We need a guard for the rear of a frame cassette, 1,000 a year. It keeps walls and other cassettes from knocking the frames' rear edges, and needn't carry load from the frames.

Datum: cassette mid-plane, seat (z 0), rear face (depth 0, counted forward).

- Side walls: inner faces 183 from the mid-plane, with grooves whose roots are at 191.
- Fixing: bought standoffs, 4.2 in diameter and 10 long, start at the guard's inner surface and end 0.2 short of the roots. They lie at depth 6, z 45.5 and 145.5, on both sides.
- Frames: rear edges at depth 1.9, between z 32 and 153.5. Their outline is round toward the sides: at depth 12 it reaches only 87 from the mid-plane. They mustn't touch the guard.
- Rear cross-bar: z 14.5 to 22.5, depth 2.5 to 27.5.
- Cover: underside at z 162.5.

Nothing may stand behind depth 0. Keep it light; it is rinsed and dried at 60 °C.

With only 1.9 mm between the frames and the rear face, the guard has to be thin sheet. In 1.2 mm it leaves 0.7 mm of air. Folded edges give the thin sheet its stiffness, so it becomes a shallow tray, laser-cut and bent from 5052-H32, which takes a bend radius of 1.2 mm.

The standoffs fix the width: 191 − 0.2 − 10 + 1.2 = 182 mm from the mid-plane, so 364 mm overall. The side flanges are 12 mm deep, with the 4.2 mm holes in their middle, and start at z 29, above the cross-bar. The top and bottom flanges are 10 mm deep; the bottom one passes 1.3 mm under the bar and the top one 0.5 mm under the cover.

Notched corners keep the four folds apart. A window of 95 × 130 mm saves about 40 g; a flat surface still can't reach the frames through it, though a finger can.

CAD program (FreeCAD, mm):

```python
"""Back plate. A shallow tray that lies on its back: x across the cassette, y is the height.

y = 0 is the plate's middle, 87 above the cassette's seat; z is the depth, counted forward from the rear face.
"""

import FreeCAD as App
import Part
from FreeCAD import Vector

DEPTH = 386
WIDTH = 390
PLATE_T = 12
SPAN = WIDTH - 2 * PLATE_T
SLOTS, PITCH, FIRST_SLOT = 13, 10, 32
SLOT_W = 7
SLOT_DEPTH = 8
SLOT_FLOORS = [FIRST_SLOT + i * PITCH for i in range(SLOTS)]
SMALL_SCREWS_Z = [SLOT_FLOORS[i] + SLOT_W / 2 for i in (1, -2)]  # in the middle of a groove
BACK_H, BACK_Z, BACK_SCREW_X, BACK_NOTCH = 150, 87, 380, 7
SIDE_FLANGE_LOW, SIDE_FLANGE_TOP = 29, 155.5
BACK_T, BACK_BEND_R, SIDE_FLANGE, END_FLANGE = 1.2, 1.2, 12, 10
WINDOW_W, WINDOW_H, WINDOW_R = 95, 130, 6
STANDOFF_D, STANDOFF_L = 4.2, 10  # clinched in the side flanges, they bear on the grooves' roots
BACK_PLAY = 0.2  # at each standoff, for the folds' tolerance; the flanges spring out as the screws seat
BACK_W = SPAN + 2 * (SLOT_DEPTH - BACK_PLAY - STANDOFF_L + BACK_T)
BACK_SCREWS = [(BACK_SCREW_X, z) for z in SMALL_SCREWS_Z]


def rounded_block(across, along, height, radius):
    """A block along +y, centred in x, with its two long bottom edges rounded."""
    block = Part.makeBox(across, along, height, Vector(-across / 2, 0, 0))
    edges = [e for e in block.Edges
             if e.CenterOfMass.z < 0.001 and abs(e.CenterOfMass.x) > across / 2 - 0.001]
    return block.makeFillet(radius, edges)


def channel(across, along, flange):
    """A folded U channel along +y, open at the top."""
    outside = rounded_block(across, along, flange, BACK_BEND_R + BACK_T)
    inside = rounded_block(across - 2 * BACK_T, along, 2 * flange, BACK_BEND_R)
    return outside.cut(inside.translated(Vector(0, 0, BACK_T)))


sides = channel(BACK_W, SIDE_FLANGE_TOP - SIDE_FLANGE_LOW, SIDE_FLANGE)
sides.translate(Vector(0, SIDE_FLANGE_LOW - BACK_Z, 0))
ends = channel(BACK_H, BACK_W - 2 * BACK_NOTCH, END_FLANGE)
ends.rotate(Vector(0, 0, 0), Vector(0, 0, 1), -90)
ends.translate(Vector(BACK_NOTCH - BACK_W / 2, 0, 0))
back = sides.fuse(ends).removeSplitter()

window = Part.makeBox(WINDOW_W, WINDOW_H, BACK_T, Vector(-WINDOW_W / 2, -WINDOW_H / 2, 0))
window = window.makeFillet(WINDOW_R, [e for e in window.Edges if e.BoundBox.ZLength > BACK_T / 2])
holes = [Part.makeCylinder(STANDOFF_D / 2, BACK_W + 2, Vector(-BACK_W / 2 - 1, z - BACK_Z, DEPTH - x), Vector(1, 0, 0))
         for x, z in BACK_SCREWS]
back = back.cut([window] + holes)

result = back
Part.show(result)
```
